At the lower end of a piston rod, a heavy plate must hang so that it can tilt a little without bending the rod. The rod is 20 mm thick with an M10 thread 16 mm deep in its end face, which is the datum. Down from it, a plate with a 15.5 mm hole lies between 0.3 and 4.3 mm. Under that is a conical seat DIN 6319 D 14.2: 24 mm across, 14.2 mm bore, and a 120 degree cone that opens downward to a 20 mm mouth at 9.3 mm. The part wanted carries this seat from below and lifts it with up to 1,542 N. With whatever fastens it, it must end within 18.6 mm and stay inside a 25 mm bore. Build 150 a year.

I make a sleeve with a ball face, turned from C45 and blackened. An M10 screw through its 10.5 mm hole clamps it to the rod.

The ball's radius is 17 mm. On a 120 degree cone it touches at 2 × 17 × sin 30° = 17 mm diameter, between the seat's 14.2 mm bore and its 20 mm mouth, so contact stays off both edges as the plate tilts. The face ends at 22 mm diameter, inside the 25 mm bore.

The 13.5 mm stem passes the seat with 0.35 mm all round, and the plate above with 1 mm. It runs up to the rod's end, so the screw clamps steel on steel and cannot pinch the joint. The sleeve is 12 mm long; with the screw's 5.5 mm head the stack ends at 17.5 mm, which leaves 1.1 mm. End, stem and ball face come from one chucking.

The part in build123d (millimetres):

```python
"""Ball sleeve. The rod screw bears on z = 0, and clamps the sleeve to the rod's end; the ball face is greased."""

import math
from build123d import *

STROKE = 25  # the rod's travel
SETTING_IN = 3
BOX_H = 58
FACING_T, FACE_T = 0.5, 2  # two sheets that lie below the hanging plate
WALL_Z = FACING_T + FACE_T
CARRIER_T = 12
LEAST_GAP = 0.9  # between the hanging plate and the sheets below it, with the rod at its lowest
CARRIER_Z = WALL_Z + LEAST_GAP + SETTING_IN
CARRIER_TOP = CARRIER_Z + CARRIER_T
ROD_END = -8 - STROKE
SEAT_MOUTH = 20
SEAT_H = 5
SEAT_SLOPE = 30
END_PLAY = 0.3
BALL_R, BALL_D = 17, 22  # DIN 6319 gives this seat the radius; the diameter is chosen to clear the bore
SLEEVE_D, SLEEVE_BORE, SLEEVE_L, SLEEVE_CHAMFER = 13.5, 10.5, 12, 0.3
COUPLING_H = BOX_H + ROD_END - END_PLAY - CARRIER_TOP
COUPLING_WEB = 4
SEAT_Z = CARRIER_TOP + COUPLING_H - COUPLING_WEB - SEAT_H
SLEEVE_Z = BOX_H + ROD_END - SLEEVE_L
BALL_CENTRE = SEAT_Z - SLEEVE_Z + SEAT_MOUTH / 2 * math.tan(math.radians(SEAT_SLOPE)) - BALL_R / math.cos(math.radians(SEAT_SLOPE))
UP = (Align.CENTER, Align.CENTER, Align.MIN)


def circles(part, diameter, z):
    """The round edges of that diameter at that height."""
    return [e for e in part.edges().filter_by(GeomType.CIRCLE) if abs(e.radius - diameter / 2) < 1e-3 and abs(e.arc_center.Z - z) < 1e-3]


with BuildPart() as sleeve:
    Cylinder(BALL_D / 2, SLEEVE_L, align=UP)
    with Locations((0, 0, BALL_CENTRE)):
        Sphere(BALL_R, mode=Mode.INTERSECT)
    Cylinder(SLEEVE_D / 2, SLEEVE_L, align=UP)
    Hole(SLEEVE_BORE / 2)
    chamfer(circles(sleeve, SLEEVE_D, SLEEVE_L) + circles(sleeve, BALL_D, 0), SLEEVE_CHAMFER)

result = sleeve.part
```
